This is the lowest front member of a wheeled test bench's welded frame. Ten are needed a year. Measure x from the bench's middle.

- The frame is 1,200 mm wide outside. At both corners the member meets side members of 38.1 mm square section, in the same plane and at right angles.
- A 38.1 mm square leg stands on each corner. A castor pad, 90 mm square, is welded beneath it, centred at x = ±555.
- At x = 0 a strut stands on the member and a cross member meets it from behind. The strut brings down up to 550 N, a quarter of the loaded bench.
- Two accessory strips lie flat on the front face. Each is held by two M6 screws at mid-height, at x = -403 and -223, and at 155 and 335. The back of the face cannot be reached after welding.
- The place is a workshop floor, with oil drips and knocks from feet.

The section follows the side members, so the corners can be mitred: 38.1 mm square tube with a 3 mm wall, in S235, which welds readily. The mitres close the tube's ends without caps.

Taken as a beam on the two castor pads, it sees 550 x 1,110 / 4 = 153 N·m at the strut. With a section modulus of about 4,160 mm³ that is 37 MPa, far below the steel's 235 MPa yield.

The strips' screws need threads in a wall that is closed behind, so the front face has four 9 mm holes for M6 blind rivet nuts. Each is countersunk to 12 mm, which lets the nut's head sit flush and the strip lie flat. The holes also let air out during welding, so this tube needs no separate vent. It is sawn and drilled before welding and coated with the frame.

CAD program (CadQuery, mm):

```python
"""Low front rail."""

import cadquery as cq

SIDES = (-1, 1)
RIVET_NUT, RIVET_NUT_SINK = {5: (7, 13.5, 6), 6: (9, 15.5, 7)}, 1.5  # countersunk blind rivet nuts in the tubes: hole, length, thread
BENCH_W = 1200
TUBE, TUBE_WALL, TUBE_R = 38.1, 3, 6
STRIP_X = (-313, 245)
STRIP_HOLES = 180
STRIP_SCREW_X = [x + s * STRIP_HOLES / 2 for x in STRIP_X for s in SIDES]

length = BENCH_W
outside = [(x, 0) for x in STRIP_SCREW_X]
width = TUBE
height = TUBE

bore = (
    cq.Workplane("XY")
    .box(length + 2, width - 2 * TUBE_WALL, height - 2 * TUBE_WALL)
    .edges("|X")
    .fillet(TUBE_R - TUBE_WALL)
)
mitre_x = (length - width) / 2
mitred = (
    cq.Workplane("XY")
    .polyline([
        (-mitre_x - width, -width),
        (mitre_x + width, -width),
        (mitre_x - width, width),
        (-mitre_x + width, width),
    ])
    .close()
    .extrude(height, both=True)
)
tube = (
    cq.Workplane("XY")
    .box(length, width, height)
    .edges("|X")
    .fillet(TUBE_R)
    .cut(bore)
    .intersect(mitred)
)

hole_d = RIVET_NUT[6][0]
result = (
    tube.copyWorkplane(cq.Workplane("XZ", origin=(0, -width / 2, 0)))
    .pushPoints(outside)
    .cskHole(hole_d, hole_d + 2 * RIVET_NUT_SINK, 90, depth=TUBE_WALL)
)
```
